A drone's video board gives off 2.5 W and must survive standing on the ground in still air at 40 °C, so 30,000 times a year something has to carry that heat out through the belly. From the belly's underside as z = 0, with y aft and x from the centre plane, the board's own underside lies at z 4.2, with holes for 1.7 mm screws at (±12.5, 6 and 54), and its processor, 12 mm square and 0.9 mm high, hangs under it at (0, 30) with a soft pad that is 0.6 mm thick when squeezed. The belly has 4.4 mm holes and a 13.6 mm square opening at those places, and takes 1.7 mm screws from below at (±12.25, -2.5 and 76.5); the room outside is 36 mm wide, runs from y -9 to 81 and goes down to z -7.

In still air surface is what counts, so the plate fills most of the room: 34.6 x 86 mm and 1.4 mm thick, with ten lengthwise fins 4 mm high. That makes about 95 cm² of metal, but the fins stand only 2.2 mm apart, radiate mostly at each other and hold the air between them, so little more than the outline counts: 30 cm² below and 13 cm² round the edge. At 13 W/m²K for a black surface, radiation and air together, it gives 18 K/W, so 2.5 W raises it 45 K, to 85 °C on the hottest day. That is too near the 90 °C or so at which the ABS belly round its screws softens: while the drone stands in such heat, the video board must be held to 1.9 W, which keeps the sink at about 75 °C. This is an estimate to be tested.

Plate, fins, posts and pedestal in one piece suggest die casting in A380, painted black. The fins are 1.3 mm thick at the root with 2° of draft, at 3.5 mm pitch.

A 12.8 mm square pedestal rises to z 2.7 and leaves just the squeezed pad's thickness under the processor. Four 3.8 mm posts carry the board at z 4.2, so the same casting sets both heights. The two fins in line with the belly screws stop short to leave room for the heads.

CAD program (build123d, mm):

```python
"""Heat sink. The belly's underside, z = 0 in the brief, lies at z = 19.2 here."""

from collections import namedtuple
from functools import cache
from math import radians, tan
from build123d import *

CUT = Mode.SUBTRACT
DRAFT = 1.0
SIDES = (1, -1)  # port, starboard
CLEAR = 2.0
BOSS = 3.8
ALLOY_PILOT = 1.5
BELLY_Z = 19.2
Board = namedtuple("Board", "wide long thick y z holes")
VIDEO_BOARD = Board(31, 54, 1.0, 30, 23.4, [(s * 12.5, t * 24) for s in SIDES for t in SIDES])
SOC_Y, SOC_SIZE, SOC_HIGH, PAD_THICK = 0, 12, 0.9, 0.6
SINK_WIDE, SINK_LONG, SINK_Y, SINK_PLATE = 34.6, 86, 37, 1.4
SINK_FINS, SINK_PITCH, FIN_ROOT, FIN_HIGH = 10, 3.5, 1.3, 4
SINK_SCREWS = [(s * 3.5 * SINK_PITCH, SINK_Y + t * (SINK_LONG / 2 - 3.5)) for s in SIDES for t in SIDES]


def slope(angle):
    return tan(radians(angle))


def oblong(wide, long, r, z=0, x=0, y=0):
    """A rectangle with round corners, lying at height z."""
    frame = Wire.make_rect(wide, long)
    return (frame.fillet_2d(r, frame.vertices()) if r > 0 else frame).moved(Location((x, y, z)))


def post(d, z0, z1, draft=DRAFT, mode=Mode.ADD):
    """A round boss or cored hole at each active location: d across at z0, narrowing toward z1."""
    high, base = abs(z1 - z0), Plane((0, 0, z0), z_dir=(0, 0, z1 - z0))
    add(Solid.make_cone(d / 2, d / 2 - high * slope(draft), high, base) if draft else Solid.make_cylinder(d / 2, high, base), mode=mode)


def pad(wide, long, z0, z1, r=0.0, draft=DRAFT, mode=Mode.ADD):
    """A rib, pad or pocket at each active location: wide by long at z0, narrowing toward z1."""
    less = abs(z1 - z0) * slope(draft)
    add(Solid.make_loft([oblong(wide, long, r, z0), oblong(wide - 2 * less, long - 2 * less, r and r - less, z1)], ruled=True), mode=mode)


def board_holes(board):
    return [(x, board.y + y) for x, y in board.holes]


@cache
def sink_casting():
    """A finned plate under the belly. Four posts carry the video board, and a pedestal reaches the pad on its processor.
    With 43 cm2 of black outline it has about 18 K/W in still air; the fins' flanks add little."""
    under = BELLY_Z - SINK_PLATE
    with BuildPart() as sink:
        with Locations((0, SINK_Y)):
            pad(SINK_WIDE, SINK_LONG, BELLY_Z, under, 2, 2)
        for k in range(SINK_FINS):
            x = SINK_PITCH * (k - (SINK_FINS - 1) / 2)
            with Locations((x, SINK_Y)):
                pad(FIN_ROOT, SINK_LONG - (14 if (x, SINK_SCREWS[0][1]) in SINK_SCREWS else 3), under, under - FIN_HIGH, 0.6, 2)
        fillet([edge for wire in sink.faces().filter_by_position(Axis.Z, under - 0.01, under + 0.01).sort_by(SortBy.AREA)[-1].inner_wires() for edge in wire.edges()], 0.5)
        with Locations((0, VIDEO_BOARD.y + SOC_Y)):
            pad(SOC_SIZE + 0.8, SOC_SIZE + 0.8, BELLY_Z, VIDEO_BOARD.z - SOC_HIGH - PAD_THICK, 1, 3)
        with Locations(*board_holes(VIDEO_BOARD)):
            post(BOSS, BELLY_Z, VIDEO_BOARD.z, 2)
    return sink.part


with BuildPart() as sink:
    add(sink_casting())
    with Locations(*board_holes(VIDEO_BOARD)):
        post(ALLOY_PILOT, VIDEO_BOARD.z, BELLY_Z, 0, CUT)
    with Locations(*SINK_SCREWS):
        post(CLEAR, BELLY_Z, BELLY_Z - SINK_PLATE, 0, CUT)

result = sink.part
```
